Behind the magnets of a small outrunner motor, a ring must lead the magnetic flux from each pole to the next and hold the magnets against spin.

- Fourteen arc magnets, 19 degrees wide and 8 mm long, are glued inside it. Their outside diameter is 25.56 mm and their mean radius 12.27 mm. They stand from 5.8 to 13.8 mm above the motor's mounting face.
- Each weighs 0.25 g and puts about 1.1 T into the ring.
- An aluminium bell surrounds the ring and turns with it. The bell may be 30 mm outside and needs at least 0.7 mm of wall. Its inner shoulder stops the ring at 13 mm.
- Below, the space is free down to 4 mm.
- Speed 25,000 rpm, outdoors.
- Flux density in the ring: under 1.7 T.
- 800 a year.

Flux decides the wall. Half a magnet's flux passes through each section of the ring: 1.1 T x 2.03 x 8 mm, over a wall of 1.42 x 7.7 mm, gives 1.63 T. A wall under 1.36 mm would pass the 1.7 T limit, and a much thicker one would eat into the bell. The ring is therefore 25.6 mm inside and 28.45 mm outside, in mild steel S235, which carries this flux well.

The bore leaves 0.02 mm behind each magnet for glue. Spin is a light load: each magnet pulls outward with 0.00025 x 0.01227 x 2,618² = 21 N, spread round a closed steel ring.

It runs from 5.3 to 13 mm, so it starts 0.5 mm below the magnets and stops at the bell's shoulder. I turn it from tube, which wastes little steel, and zinc-plate it against rust. The outside is 28.45 h6 after plating, with a 0.3 mm chamfer on the leading edge. In the bell's bore of 28.4 H7 it presses by 0.016 to 0.05 mm. The aluminium bell outgrows the steel by 0.00032 mm per degree on this diameter, so the loosest pair would let go about 50 degrees above room temperature. I therefore press the ring in with retaining compound.

The model, in FreeCAD:

```python
"""Rotor flux ring."""

import FreeCAD as App
import Part
from FreeCAD import Vector

RING_BORE, RING_D, RING_TOP, RING_PRESS = 25.6, 28.4, 13, 0.05  # the wall carries half a pole's flux at under 1.7 T
LEAD_IN = 0.3
BELL_FOOT = 5.3

height = RING_TOP - BELL_FOOT
ring = Part.makeCylinder((RING_D + RING_PRESS) / 2, height, Vector(0, 0, BELL_FOOT))
top_edge = [e for e in ring.Edges if abs(e.CenterOfMass.z - RING_TOP) < 1e-4]
ring = ring.makeChamfer(LEAD_IN, top_edge)
ring = ring.cut(Part.makeCylinder(RING_BORE / 2, height + 2, Vector(0, 0, BELL_FOOT - 1)))

result = ring
Part.show(result)
```
